This part holds the screw bearings of an electric cylinder and joins its frame to the motor unit, taking 280 N along the axis either way, indoors, 3,000 a year. From the screw axis and the frame's end face (z toward the motor), a 19 mm bearing pair sits at z -7 to 5, its M22 x 1 clamp ring enters at z -13.5, and its 28 mm flange stops a 27.5 mm sleeve at z -15.5; the frame's floor, 17.5 mm below the axis in a 35 mm channel, brings M3 screws at x ±12.5, z -18 and x ±6, z -3.5, and a 3 mm dowel at x 6, z -9. At z 27 the 40 x 50 mm motor unit, its top 26 mm above the axis, enters with a 24.97 x 12 mm spigot and a 3 mm dowel 18.5 mm below the axis, locked by an M4 screw from above at z 20, while an M3 coupling screw is reached from below at z 16.5.

At 3,000 a year a die casting in A380 pays, with walls of about 2.5 mm and only seats, faces and holes machined. Cores drawn from the rear leave a bearing boss and ribbed arches, which back the motor seat where the M4 screw presses.

The end faces carry 0.4 mm of machining stock and the underside 0.8 mm at the frame face, which the draft of 1.5° thins to 0.24 mm at z -21.5. The frame face is milled square to the bearing seat and the underside parallel to it, because together they align the screw with the guide.

Push lands on a shoulder with a 16 mm opening: 280 N on about 63 mm², inside the bearing's chamfer, is 4.5 MPa. The motor bore is 12.5 mm deep, so the faces meet before the spigot bottoms. The M4 screw has 6.5 mm of thread.

Two of the frame screws lie under the moving sleeve. The nose therefore runs on to z -21.5 as a low shelf, hollowed to at least 14.2 mm radius to clear sleeve and flange.

The part in CadQuery (millimetres):

```python
"""Bearing housing."""

from math import radians, tan
import cadquery as cq

EDGE = 0.4  # lead-in of bores and ends
BODY_W, BODY_TOP, BODY_BOTTOM, BODY_R = 40, 26, -24, 2
BODY_H, BODY_MID = BODY_TOP - BODY_BOTTOM, (BODY_TOP + BODY_BOTTOM) / 2
CAST_WALL, CAST_STOCK = 2.5, 0.4
BLOCK_DRAFT, NOSE_DRAFT, CORE_DRAFT, POCKET_DRAFT = 1, 1.5, 2.2, 3.5
HOUSING_L = 27
CROWN_FRONT, CROWN_KNEE, CROWN_R = 17, 18.5, 30
SCALLOP_FLOOR, SCALLOP_R = 10, 1.5
SCALLOP_ROWS = [(-1, 13.8, 4.6), (7, 15.7, 8.6), (14, 17.8, 13.6), (21.5, 20.4, 20.4)]  # z, half width at the floor and above the crown
NOSE_L, NOSE_R = 13.5, 14.7
NOSE_RIB_W, NOSE_RIB_TOP = 16.4, 15.1
NOSE_W, NOSE_SHOULDER, NOSE_BOTTOM = 33.2, 6, -17.5  # the underside is the milled seat on the floor of the frame
SEAT_STOCK, NOSE_ROOT = 0.8, 0.8  # machining stock under the nose, and the cast land that stays round its root
SHELF_L, SHELF_TOP, CRADLE_R = 21.5, -8, 14.2
PAD_W, PAD_TOP, PAD_END, PAD_RUNOUT = 31.6, -10.5, -3.5, 3
FRAME_HOLES = [(s * x, z) for x, z in ((12.5, -18), (6, -3.5)) for s in (-1, 1)]  # M3 from below
FRAME_THREAD_L, FRAME_HOLE_L = 6, 6.8
FRAME_DOWEL, FRAME_DOWEL_L = (6, -9), 4.5  # 3 H7 in the seat, which centres the bearings on the guide
BEARING_D = 19
BEARING_W = 6
BEARING_Z = -7
SHOULDER_Z, SHOULDER_L, SHOULDER_D = BEARING_Z + 2 * BEARING_W, 2, 16
RETAINER_THREAD, FINE = 22, 1
RETAINER_TAP_L, RETAINER_HOLE_L = 6.5, 8
SPIGOT_D = 25
SPIGOT_L = 12
SPIGOT_BORE_L = SPIGOT_L + 0.5
ARCH_D, SEAT_BOSS_D = 30, 25.6
NOSE_CORE, NOSE_CORE_D, NOSE_CORE_END = (11.9, -11.7), 5.6, -11
BED_CORE_W, BED_CORE_H, BED_CORE_END = 6.4, 4, -1  # between the bearings and the seat
LOCK_Z = 20
LOCK_WELL_D = 5
LOCK_WELL_Y = 19
ACCESS_D = 4  # key hole for the coupling
DOWEL_D, DOWEL_L, DOWEL_Y = 3, 8, -18.5
JOURNAL_THREAD_L = 8
HUB_L = 7
X_SCREW_HUB = SHOULDER_Z + JOURNAL_THREAD_L
ACCESS_Z = X_SCREW_HUB + HUB_L / 2


def lean(length, angle):
    return length * tan(radians(angle))


def level(z):
    return cq.Workplane("XY", origin=(0, 0, z))


def upward(x, y, z):
    """A plane across the piece's y whose normal points up."""
    return cq.Workplane(cq.Plane(origin=(x, y, z), xDir=(1, 0, 0), normal=(0, 1, 0)))


def half_section(*points):
    """The (radius, z) outline of a round piece."""
    return cq.Workplane("XZ").polyline(points).close()


def cone(r0, z0, r1, z1):
    return half_section((0, z0), (r0, z0), (r1, z1), (0, z1)).revolve()


def rounded_rectangle(x, y, z, width, height, r):
    return cq.Sketch().rect(width, height).vertices().fillet(r).moved(cq.Location((x, y, z)))


def drilling(d, depth):
    """A drilled blind hole with its 118 degree point, from z = 0 along +z."""
    return half_section((0, 0), (d / 2, 0), (d / 2, depth), (0, depth + lean(d / 2, 31))).revolve()


def tapping(d, pitch, thread, depth):
    """A tapped blind hole, from z = 0 along +z."""
    return drilling(d - pitch, depth).union(level(0).circle(d / 2).extrude(thread))


def scallop():
    """What is taken from an upper corner of the housing."""
    rows = []
    for z, low, high in SCALLOP_ROWS:
        floor = SCALLOP_FLOOR + lean(z, NOSE_DRAFT)
        row = (
            cq.Sketch()
            .polygon([(low, floor), (BODY_W, floor), (BODY_W, BODY_TOP + 2), (high, BODY_TOP + 2), (low, floor)])
            .vertices(cq.selectors.NearestToPointSelector((low, floor, 0)))
            .fillet(SCALLOP_R)
            .reset()
            .wires()
            .val()
        )
        rows.append(row.moved(cq.Location((0, 0, z))))
    return cq.Workplane(obj=cq.Solid.makeLoft(rows))


def nose_section(z):
    """A round core with a rib above and a block below."""
    inset, bottom = lean(-z, NOSE_DRAFT), NOSE_BOTTOM - SEAT_STOCK
    rib_top = NOSE_RIB_TOP - inset
    return (
        cq.Sketch()
        .push([(0, (NOSE_SHOULDER + bottom) / 2)])
        .rect(NOSE_W - 2 * inset, NOSE_SHOULDER - bottom - 2 * inset)
        .reset()
        .circle(NOSE_R - inset)
        .push([(0, rib_top / 2)])
        .rect(NOSE_RIB_W - 2 * inset, rib_top)
        .reset()
        .clean()
        .vertices("not >Y")
        .fillet(1.5)
        .reset()
        .vertices(">Y")
        .fillet(0.8)
        .moved(cq.Location((0, 0, z)))
    )


def nose():
    """The spigot that enters the frame, with the shelf under the moving sleeve."""
    end = -NOSE_L - SHELF_L
    step = (
        cq.Workplane("YZ")
        .polyline([(SHELF_TOP, -NOSE_L), (SHELF_TOP - lean(SHELF_L, NOSE_DRAFT), end), (BODY_TOP, end), (BODY_TOP, -NOSE_L)])
        .close()
        .extrude(BODY_W, both=True)
        .edges(cq.selectors.NearestToPointSelector((0, SHELF_TOP, -NOSE_L)))
        .fillet(2)
    )
    return (
        cq.Workplane("XY")
        .placeSketch(nose_section(0), nose_section(-SHELF_L))
        .loft(ruled=True)
        .cut(step)
        .cut(cone(CRADLE_R + lean(SHELF_L, NOSE_DRAFT), end, CRADLE_R, -NOSE_L))
    )


def nose_root():
    """Corners of the cast land round the nose; outside it the face that meets the frame is milled."""
    side, slant = NOSE_W / 2 + NOSE_ROOT, NOSE_ROOT / 2
    half = [(side, NOSE_BOTTOM - SEAT_STOCK - NOSE_ROOT), (side, NOSE_SHOULDER + slant), (NOSE_RIB_W / 2 + slant, NOSE_RIB_TOP + NOSE_ROOT)]
    return half + [(-x, y) for x, y in half[::-1]]


def pocket_core(*rows):
    """Through rounded rectangles (z, x0, x1, y0, y1), with a rounded end."""
    sections = [rounded_rectangle((x0 + x1) / 2, (y0 + y1) / 2, z, x1 - x0, y1 - y0, 1.5) for z, x0, x1, y0, y1 in rows]
    return cq.Workplane("XY").placeSketch(*sections).loft(ruled=True).faces("<Z").edges().fillet(0.8)


def housing_pockets():
    """Cores from the rear that leave the bearing boss and two ribbed arches, which seat the motor unit and bear its fixing screw's force."""
    back, floor = HOUSING_L + CAST_STOCK, SHOULDER_Z + SHOULDER_L
    side, top, bottom = BODY_W / 2 - CAST_WALL, BODY_TOP - CAST_WALL, BODY_BOTTOM + CAST_WALL
    length = back - NOSE_CORE_END
    nose_core = (
        cone(NOSE_CORE_D / 2 - lean(length, NOSE_DRAFT), NOSE_CORE_END, NOSE_CORE_D / 2, back)
        .edges("<Z")
        .fillet(1)
        .translate((*NOSE_CORE, 0))
    )
    return (
        pocket_core((back, 3.7, side - 0.5, 10.2, top), (4.5, 4.2, 11.2, 10.7, 16.6))
        .union(pocket_core((back, 3, side, bottom, -6.8), (CAST_WALL, 3.6, side - 0.7, bottom + 0.7, -7.4)))
        .cut(cone(ARCH_D / 2 + lean(back, NOSE_DRAFT), 0, ARCH_D / 2, back))
        .union(pocket_core((back, 3, side, -4.6, 8), (CAST_WALL, 3.6, side - 0.7, -4, 7.4)))
        .cut(cone(SEAT_BOSS_D / 2 + lean(floor, CORE_DRAFT), 0, SEAT_BOSS_D / 2, floor))
        .union(nose_core)
        .mirror("YZ", union=True)
    )


def bed_core():
    return (
        cq.Workplane("XY", origin=(0, -CRADLE_R, -SHELF_L))
        .slot2D(BED_CORE_W, BED_CORE_H)
        .extrude(SHELF_L + BED_CORE_END, taper=NOSE_DRAFT)
        .faces(">Z")
        .edges()
        .fillet(0.8)
    )


def ridge_or_ledge(edge):
    """Whether an edge borders a scallop, along the crown or along the side of the body."""
    p = edge.positionAt(0.5)
    ridge = p.y > CROWN_FRONT and 1 < p.z < CROWN_KNEE and abs(p.x) > SCALLOP_FLOOR
    ledge = abs(p.y - SCALLOP_FLOOR) < 1 and p.z > 1 and abs(p.x) > BODY_W / 2 - 1
    return ridge or ledge


def housing_casting():
    front, back, floor = -CAST_STOCK, HOUSING_L + CAST_STOCK, SHOULDER_Z + SHOULDER_L
    thread_r, seat_r, rear_r = (RETAINER_THREAD - FINE) / 2 - 0.3, BEARING_D / 2 - 0.3, SPIGOT_D / 2 - 0.3
    step = RETAINER_HOLE_L - NOSE_L - CAST_STOCK
    knee = (BODY_TOP - lean(back - CROWN_KNEE, BLOCK_DRAFT) + 0.02, CROWN_KNEE)
    crown = (
        cq.Workplane("YZ")
        .polyline([(CROWN_FRONT, front), (BODY_H, front), (BODY_H, 2 * back), (knee[0] + lean(2 * back - CROWN_KNEE, BLOCK_DRAFT), 2 * back), knee])
        .close()
        .extrude(BODY_W, both=True)
        .edges(cq.selectors.NearestToPointSelector((0, *knee)))
        .fillet(CROWN_R)
    )
    corner = scallop()
    casting = (
        cq.Workplane("XY")
        .placeSketch(rounded_rectangle(0, BODY_MID, back, BODY_W, BODY_H, BODY_R))
        .extrude(front - back, taper=BLOCK_DRAFT)
        .cut(crown)
        .cut(corner)
        .cut(corner.mirror("YZ"))
    )
    casting = casting.edges().filter(ridge_or_ledge).fillet(1)
    casting = casting.faces("<Z").edges().fillet(0.5)
    casting = casting.union(nose())
    face = casting.faces("|Z").filter(lambda f: abs(f.Center().z - front) < 0.01).val()
    casting = casting.newObject(face.innerWires()[0].Edges()).fillet(0.7)
    bore = half_section(
        (0, -NOSE_L), (thread_r, -NOSE_L), (thread_r - lean(step + NOSE_L, POCKET_DRAFT), step), (seat_r, step),
        (seat_r - lean(SHOULDER_Z - step, 2.8), SHOULDER_Z - CAST_STOCK), (SHOULDER_D / 2, SHOULDER_Z - CAST_STOCK), (SHOULDER_D / 2 + 0.25, floor),
        (rear_r - lean(back - floor, CORE_DRAFT), floor), (rear_r, back), (0, back)).revolve()
    return casting.cut(housing_pockets()).cut(bed_core()).cut(bore)


housing = housing_casting().cut(level(HOUSING_L).rect(2 * BODY_W, 2 * BODY_H).extrude(BODY_W))

thread_r, core_r, seat_r = RETAINER_THREAD / 2, (RETAINER_THREAD - FINE) / 2, BEARING_D / 2
tapped, step = RETAINER_TAP_L - NOSE_L, RETAINER_HOLE_L - NOSE_L
housing = housing.cut(
    half_section((0, -NOSE_L), (thread_r, -NOSE_L), (thread_r, tapped), (core_r, tapped), (core_r, step), (seat_r + EDGE, step),
                 (seat_r, step + EDGE), (seat_r, SHOULDER_Z), (0, SHOULDER_Z)).revolve()
)
r, floor = SPIGOT_D / 2, HOUSING_L - SPIGOT_BORE_L
housing = housing.cut(
    half_section((0, floor), (r, floor), (r, HOUSING_L - EDGE), (r + EDGE, HOUSING_L), (0, HOUSING_L)).revolve()
)
housing = (
    housing
    .cut(upward(0, 0, LOCK_Z).circle(2).extrude(BODY_TOP))
    .cut(upward(0, LOCK_WELL_Y, LOCK_Z).circle(LOCK_WELL_D / 2).extrude(BODY_TOP))
    .cut(upward(0, 0, ACCESS_Z).circle(ACCESS_D / 2).extrude(-BODY_H))
    .cut(drilling(DOWEL_D + 0.1, DOWEL_L / 2 + 1).rotate((0, 0, 0), (1, 0, 0), 180).translate((0, DOWEL_Y, HOUSING_L)))
)

# The face that meets the frame is square to the bearing seat, the underside parallel to it
housing = housing.cut(level(0).circle(BODY_H).polyline(nose_root()).close().extrude(-SHELF_L))
housing = housing.cut(
    cq.Workplane("XY", origin=(0, NOSE_BOTTOM - BODY_H, -2 * SHELF_L))
    .box(BODY_W, BODY_H, 2 * SHELF_L, centered=(True, False, False))
)
frame_hole = tapping(3, 0.5, FRAME_THREAD_L, FRAME_HOLE_L).rotate((0, 0, 0), (1, 0, 0), -90)
for x, z in FRAME_HOLES:
    housing = housing.cut(frame_hole.translate((x, NOSE_BOTTOM, z)))
housing = housing.cut(
    drilling(DOWEL_D, FRAME_DOWEL_L)
    .rotate((0, 0, 0), (1, 0, 0), -90)
    .translate((FRAME_DOWEL[0], NOSE_BOTTOM, FRAME_DOWEL[1]))
)

# Milled pads on both sides of the seat
housing = housing.cut(
    cq.Workplane("XZ", origin=(0, PAD_TOP, 0))
    .pushPoints([(s * (PAD_W / 2 + PAD_RUNOUT), PAD_END - SHELF_L / 2) for s in (-1, 1)])
    .slot2D(SHELF_L + 2 * PAD_RUNOUT, 2 * PAD_RUNOUT, 90)
    .extrude(BODY_H)
)

result = housing
```
